The rear bearing of a servo motor, 47 mm outside, fixes the shaft lengthwise, so its outer ring must be held down in its hub, from which it stands out 0.15. That ring's land begins at a diameter of 38.4, and the seal and inner ring within it must stay free. The hub has M4 threads on a 59 circle at 45° to the upright, and a plug leaves 4.9 mm of depth in front of the bearing. The plug stands on one side of the shaft, between two of the threads, and reaches 10.5 above and below the shaft's axis. Our yearly need is 20,000 pieces.

A flat ring is enough: the 0.15 by which the bearing stands proud lets the screws bend the plate a little, so it always presses on the bearing before it meets the hub.

It is blanked from 2 mm DC01 in one stroke of a compound die and zinc plated. The plate takes 2 of the 4.9 mm in front of the bearing. The heads of the M4 cap screws, 7 across and 4 high, reach 6 mm, but they pass beside the plug with 6.9 mm to spare.

The bore of 41 keeps 1.3 mm clear of the seal all round and still covers the outer ring from 41 to its edge. Four holes of 4.5 take the M4 screws. The outside is 70, which leaves 3.2 mm of metal beyond each hole.

The model, in build123d:

```python
"""Bearing retainer."""

import math
from build123d import *

def windmill(x, y):
    """Four places, a quarter turn apart."""
    return [(x, y), (-y, x), (-x, -y), (y, -x)]


CLEAR = {3: 3.4, 4: 4.5, 5: 5.5, 6: 6.6}
RETAINER_D = 70
RETAINER_T = 2
RETAINER_CIRCLE = 59
REAR_HUB_HOLE = 41


def polar(radius, degrees):
    return radius * math.cos(math.radians(degrees)), radius * math.sin(math.radians(degrees))


RETAINER_SPOTS = windmill(*polar(RETAINER_CIRCLE / 2, 45))

with BuildPart() as part:
    with BuildSketch():
        Circle(RETAINER_D / 2)
        Circle(REAR_HUB_HOLE / 2, mode=Mode.SUBTRACT)
        with Locations(*RETAINER_SPOTS):
            Circle(CLEAR[4] / 2, mode=Mode.SUBTRACT)
    extrude(amount=RETAINER_T)

result = part.part
```
